A soft stop is needed for the ends of a small slide's travel, four to a slide and 6,000 a year. Each one fits a 4 mm hole, 6.5 mm deep, in an aluminium plate and must stay there without glue. The moving carriage meets it squarely with a flat face, and should stop 7 mm from the plate. Screw heads beside that face stand 2.8 mm ahead of it, so the stop may give at most 4 mm. If the motor drives on, two stops share 400 N. The frame's top lies 4 mm below the hole's centre. Use is dry and indoors, near lithium grease.

Polyurethane stands up to grease and repeated squeezing, and a solid moulded plug is enough. The head is 7.5 mm in diameter, which leaves 0.25 mm above the frame, and 7 mm long. At 200 N its 44 mm² section sees about 4.5 MPa; how far it gives is to be tested against the 4 mm limit.

The stem is 4.5 mm thick for the 4 mm hole, so it grips by its own squeeze. Rubber keeps its volume: the 4.5 mm long stem grows to about 4.5 x (4.5 / 4)² = 5.7 mm, and the 6.5 mm hole has room for it. Its tip tapers to 3.5 mm to start in the hole.

The mould parts at the shoulder between head and stem. The head tapers by 0.1 mm a side and has a 2.5 mm radius at its front edge, so it pulls out straight.

The part in CadQuery (millimetres):

```python
"""Bumper."""

import cadquery as cq

BUMPER_D = 7.5
BUMPER_L = 7
BUMPER_R = 2.5
STEM_D = 4.5
STEM_L = 4.5

profile = (
    cq.Sketch()
    .polygon([
        (0, -STEM_L),
        (STEM_D / 2 - 0.5, -STEM_L),
        (STEM_D / 2, 1 - STEM_L),
        (STEM_D / 2, 0),
        (BUMPER_D / 2, 0),
        (BUMPER_D / 2 - 0.1, BUMPER_L),
        (0, BUMPER_L),
        (0, -STEM_L),
    ])
    .vertices(">(1,1,0)")
    .fillet(BUMPER_R)
    .reset()
)

result = (
    cq.Workplane("XZ")
    .placeSketch(profile)
    .revolve(360, (0, 0, 0), (0, 1, 0))
)
```
